- Outer shell over the cables that cross a robot's elbow. It meets fixtures first when the arm is driven badly.
- Datum: elbow axis on the rim plane of the duct below; x forward, z up, heights outward, mm.
- Duct rim: a band with round ends along (0,0), (7,50), (34,103), (78,146), (128,173); half-width 70 falling to 56.
- M5 threads in the duct: (−15,−61), (66,37), (115,108), (57,195), (−19,128), (−61,29).
- Inside: a Ø30 cable bundle centred 12 high along the band; a clamp 56×16 at (27,73), 31 high, its long side at 160°.
- Height limit 75.
- IP54 with sealant, weld spatter; 400 a year.

A curved band that must shed knocks suits a dome, and 400 a year suits a sand casting. A356 keeps it light on the moving arm.

The shell is 42 mm high with a 5 mm crown. Inside it is 37 mm deep, which leaves 6 mm over the middle of the cable clamp. The outline draws in from the rim, slowly at first and then by about 40 mm toward the crown, and by about 135 mm at the front end. That gives a fixture a slope to slide along and lets the shell's pattern leave the sand without added draft; the bosses inside have their own.

The whole rim lies in one plane, so a single facing cut makes the sealing face. Six bosses, Ø23, stand inside at the threads. Straight sides, some 25 mm high, would tear the sand, so the bosses have 2° of draft, from Ø23 at the rim to about Ø25 at the roof. Each has a Ø14 recess that seats its screw 11 mm above the rim, so the heads sink into the slope and little can catch them. Paint finishes the outside.

CAD program (CadQuery, mm):

```python
"""Elbow cover. The elbow axis is y; the duct's rim lies at y = -213, and heights run outward, toward -y."""

import math
import cadquery as cq

CLEARANCE = 5.5


def polar(r, degrees, centre=(0, 0)):
    return centre[0] + r * math.cos(math.radians(degrees)), centre[1] + r * math.sin(math.radians(degrees))


COVER_SINK, COVER_BOSS = 14, 23
BOSS_DRAFT = math.tan(math.radians(2))  # on the bosses inside, which have their nominal diameter at the rim
DUCT_LINE = [(0, 0, 75), (7, 50, 73), (34, 103, 69), (78, 146, 65), (129, 173, 61), (179, 187, 57)]  # x, z, half width
DUCT_LEVELS = ((-94, -1, 1), (-125, 0, 0.985), (-155, 1, 0.95), (-185, 2, 0.9), (-210, 4, 0.82), (-229, 9, 0.72), (-242, 17, 0.62), (-251, 29, 0.52), (-255, 44, 0.44))  # y, inset, share of the line
DUCT_RIM = -213
ELBOW_COVER_SCREWS = [(-15, -61), (66, 37), (115, 108), (57, 195), (-19, 128), (-61, 29)]  # x, z
SCREW_SEAT = DUCT_RIM - 11
COVER_WALL = 5


def duct_level(y, by, share):
    """The outline of the elbow duct at y: a band along the curved line, with round ends."""
    line = cq.Edge.makeSpline([cq.Vector(*p) for p in DUCT_LINE])

    def edge(s, turn):
        p, t = line.positionAt(s), line.tangentAt(s)
        x, z = polar(p.z - by, math.degrees(math.atan2(t.y, t.x)) + turn, (p.x, p.y))
        return cq.Vector(x, y, z)

    points = [
        *(edge(share * k / 6, -90) for k in range(6)),
        *(edge(share, 30 * k - 90) for k in range(6)),
        *(edge(share * (1 - k / 6), 90) for k in range(6)),
        *(edge(0, 90 + 30 * k) for k in range(6)),
    ]
    return cq.Wire.assembleEdges([cq.Edge.makeSpline(points, periodic=True, parameters=list(range(25)))])


outer = cq.Workplane(obj=cq.Solid.makeLoft([duct_level(*level) for level in DUCT_LEVELS]))
room = cq.Workplane(obj=cq.Solid.makeLoft([
    duct_level(y + COVER_WALL * k / 8 - 5 * (k == 0), by + COVER_WALL + 1, share)
    for k, (y, by, share) in enumerate(DUCT_LEVELS)
]))

# screw bosses, left standing in the room
for x, z in ELBOW_COVER_SCREWS:
    boss = cq.Solid.makeCone(
        COVER_BOSS / 2 - 20 * BOSS_DRAFT,
        COVER_BOSS / 2 + (DUCT_RIM + 270) * BOSS_DRAFT,
        DUCT_RIM + 20 + 270,
        cq.Vector(x, DUCT_RIM + 20, z),
        cq.Vector(0, -1, 0),
    )
    room = room.cut(cq.Workplane(obj=boss))

# everything on the duct's side of the rim
duct_side = cq.Workplane("XZ", origin=(0, DUCT_RIM, 0)).rect(1000, 1000).extrude(DUCT_RIM)

cover = outer.cut(duct_side).cut(room)

# clearance holes, counterbored from outside
cover = (
    cover.copyWorkplane(cq.Workplane("XZ", origin=(0, -270, 0)))
    .pushPoints(ELBOW_COVER_SCREWS)
    .cboreHole(CLEARANCE, COVER_SINK, SCREW_SEAT + 270)
)

result = cover
```
